- Lowest plate of a racing quadcopter's frame. It clamps four arms from below and carries the battery.
- Datum: craft centre, x toward the tail, y across.
- The arms lie on the diagonals. Each takes M3 screws from below at 23.5 and 34.3 mm from the centre.
- A camera holder stands on top at the nose, with M3 screws at x -24.3, y ±4.8.
- The battery hangs below: 225 g, 78 mm along x, 39 mm wide, with a soft skin. Two pads, 10 mm along x by 26 mm and 2 mm thick, lie between at x ±15.5.
- A 20 x 1 mm strap holds the battery, centred on x = 0. Above the plate it must stay within 12 mm of the centre in y.
- Worst load: 250 N up or down at one motor, 105 mm out on its arm.
- Outdoors, damp grass. Keep it light.
- 3,000 a year.

The plate has to hold the arms' roots against a crash and still be smooth toward a soft battery. I rout it from 3 mm 7075-T6, then tumble and anodise it.

The inner arm screws lie at y ±16.6 and the nose screws at ±4.8, all above the 39 mm battery. A round head there would leave only 0.35 mm of the 2 mm gap that the pads keep, so these six are countersunk. The outer four, at ±24.3, clear the battery and have plain holes.

Two slots of 23.2 x 3.6 mm at y ±9.7 let the strap up and down again. Between the corner radii their long sides are straight for 20 mm, just the strap's width, and the pads below leave it 0.5 mm of play on each side.

To save weight, pockets 2.2 mm deep are cut from below. They leave an unbroken 0.8 mm skin on top, with full thickness round every screw. The pads stick on the land round two of these pockets. Inside corners are 1.6 mm, so a 3 mm cutter does the outline, slots and pockets.

CAD program (build123d, mm):

```python
"""Bottom plate."""

import math
from build123d import *

CORNERS = {"front left": 225, "rear left": 315, "rear right": 45, "front right": 135}
STRAP_SLOT, STRAP_SLOT_Y = (23.2, 3.6), 9.7
BOTTOM_T = 3
M3_HOLE = 3.2
M3_SINK = 6.72
INSIDE_R = 1.6  # inside corners, for a 3 mm router bit
ARM_SCREWS = (23.5, 34.3)  # along the arm
EDGE_CHAMFER = 0.4
PLATE_CORNER = [(15.3, 31.8), (19.5, 28.3), (26, 28.3), (28.3, 26), (28.3, 19.7)]  # ear and lobe at each arm
BOTTOM_WAIST = [(6.2, 23)]
BOTTOM_NOSE = [(-24, 15.4), (-24, 11.5), (-33, 11.5)]
BOTTOM_TAIL = [(21, 12.4)]
NOSE_SCREWS = [(-24.3, 4.8), (-24.3, -4.8)]
SKIN = 0.8  # what is left over each pocket
WAIST_POCKET = [(12.4, 12.4), (12.4, 18.4), (14.8, 20.8), (18.4, 20.8), (20.8, 18.4), (20.8, 13.4), (28.6, 21.2),  # half outline, round the bottom plate's screws
                (22.8, 21.2), (21.2, 22.8), (21.2, 25.8), (15.3, 30.7), (6.5, 22.1)]
KEEL_POCKETS = [(0, 22.6, 13.4), (15.9, 6.6, 18), (-15.9, 6.6, 18), (-30.3, 3.6, 21)]  # place, length and width, down the bottom plate's middle


def mirrored(half):
    """A closed outline from its half on the +y side."""
    return [*half, *[(x, -y) for x, y in reversed(half) if y]]


def both_sides(half):
    """A closed section from its half on the +x side."""
    return [*half, *[(-x, y) for x, y in reversed(half)]]


def turned(points, angle):
    c, s = math.cos(math.radians(angle)), math.sin(math.radians(angle))
    return [(x * c - y * s, x * s + y * c) for x, y in points]


def outline(points, radius=0, inside=None):
    """A sketch through the points; corners get the radius, and inside corners their own if it is given."""
    area = sum(a[0] * b[1] - a[1] * b[0] for a, b in zip(points, points[1:] + points[:1]))
    points = points if area > 0 else points[::-1]
    hollow = [Vector(b) for a, b, c in zip(points[-1:] + points, points, points[1:] + points[:1]) if (Vector(b) - Vector(a)).cross(Vector(c) - Vector(b)).Z < 0]
    with BuildSketch(mode=Mode.PRIVATE) as sketch:
        Polygon(*points, align=None)
        corners = [Vector(v) for v in sketch.vertices()]
        for r, some in ((inside or radius, hollow), (radius, [p for p in corners if all((p - h).length > 1e-6 for h in hollow)])):
            if r and some:
                fillet([v for v in sketch.vertices() if any((Vector(v) - p).length < 1e-6 for p in some)], r)
    return sketch.sketch_local


def from_below(x, y, z):
    return Location((x, y, z), (180, 0, 0))


INNER_SCREWS, OUTER_SCREWS = ([turned([(u, 0)], angle)[0] for angle in CORNERS.values()] for u in ARM_SCREWS)
SUNK_SCREWS = INNER_SCREWS + NOSE_SCREWS  # they lie over the pack


def plate_outline(waist, nose, tail):
    rear = waist + PLATE_CORNER
    return outline(mirrored(tail + rear[::-1] + [(-x, y) for x, y in rear] + nose), 0.8, INSIDE_R)


def bottom_pockets():
    with BuildSketch(mode=Mode.PRIVATE) as pockets:
        with PolarLocations(0, 2):
            add(outline(both_sides(WAIST_POCKET), INSIDE_R))
        for x, long, wide in KEEL_POCKETS:
            with Locations((x, 0)):
                RectangleRounded(long, wide, INSIDE_R)
    return pockets.sketch_local


with BuildPart() as plate:
    with BuildSketch():
        add(plate_outline(BOTTOM_WAIST, BOTTOM_NOSE, BOTTOM_TAIL))
        with GridLocations(0, 2 * STRAP_SLOT_Y, 1, 2):
            RectangleRounded(*STRAP_SLOT, INSIDE_R, mode=Mode.SUBTRACT)
    extrude(amount=BOTTOM_T)
    chamfer([e for e in plate.edges() if e.bounding_box().size.Z < 1e-3], EDGE_CHAMFER)
    with Locations(*OUTER_SCREWS):
        Hole(M3_HOLE / 2)
    with Locations(*[from_below(x, y, 0) for x, y in SUNK_SCREWS]):
        CounterSinkHole(M3_HOLE / 2, M3_SINK / 2, counter_sink_angle=90)
    extrude(bottom_pockets(), BOTTOM_T - SKIN, mode=Mode.SUBTRACT)

result = plate.part
```
